A spring presses the rotating half of a shaft seal upward. It needs a seat on the shaft that can't slip down or turn.

- Shaft: 15.95 mm, vertical, with a cross pin 3 mm in diameter and 22 mm long pressed through it.
- Spring: 26 mm outside, 2 mm wire, about 25 N. Inside it stands the tail of a rubber bellows, 21.6 mm outside, on the same seat.
- The seat's upper face must lie 4.5 mm above the pin's axis.
- The seal is mounted before its housing goes into the lid, so everything must pass a 34 mm hole.
- 800 rpm, in the culture's head space; steam at 121 °C, detergent.
- 300 a year.

The pin already fixes height and angle, so the collar only has to sit on it. It is a 316 ring, 26 mm in diameter like the spring and 4 mm thick, with a 16 mm bore that slides onto the shaft.

A round-bottomed groove runs right across the underside, made with a 3.175 mm cutter and sunk 1 mm. The pin lies in it. The spring's 25 N keeps the two together, and the groove's flanks stop the collar from turning. No screw or thread is needed, and lifting the collar against the spring frees the pin.

With the pin's top 1 mm inside the ring, the upper face comes 4.5 mm above the pin's axis, and 3 mm of steel remains over the groove. The flat top is 5 mm wide and carries both spring and bellows. The ring is turned, the groove milled, and the whole passivated.

The model, in build123d:

```python
"""Seal collar. Its underside is at z = 0, and the pin's axis at z = -0.5."""

from build123d import *

SHAFT_D = 16
SEAL_D = 26
SEAL_COLLAR_T = 4
PIN_GROOVE = 3.175
PIN_SUNK = 1


def turned(*points, mode=Mode.ADD):
    """Revolves an outline of (diameter, z) points about the z axis."""
    corners = [(d / 2, 0, z) for d, z in dict.fromkeys(points)]
    revolve(Face(Wire.make_polygon(corners)), Axis.Z, mode=mode)


def step(d, z0, z1, low=0, high=0):
    """A diameter from z0 to z1, with chamfers at its low and high end."""
    turned((0, z0), (d - 2 * low, z0), (d, z0 + low), (d, z1 - high), (d - 2 * high, z1), (0, z1))


def bore(d, z0, z1, low=0, high=0):
    """A bore from z0 to z1, with chamfers at its mouths."""
    turned((0, z0), (d + 2 * low, z0), (d, z0 + low), (d, z1 - high), (d + 2 * high, z1), (0, z1), mode=Mode.SUBTRACT)


def radial_hole(d, z, reach, angle=0, start=0):
    with Locations(Rot(0, 0, angle) * Pos((start + reach) / 2, 0, z) * Rot(0, 90, 0)):
        Cylinder(d / 2, reach - start, mode=Mode.SUBTRACT)


with BuildPart() as collar:
    step(SEAL_D, 0, SEAL_COLLAR_T, low=0.4)
    bore(SHAFT_D, 0, SEAL_COLLAR_T)
    radial_hole(PIN_GROOVE, PIN_SUNK - PIN_GROOVE / 2, SEAL_D, start=-SEAL_D)

result = collar.part
```
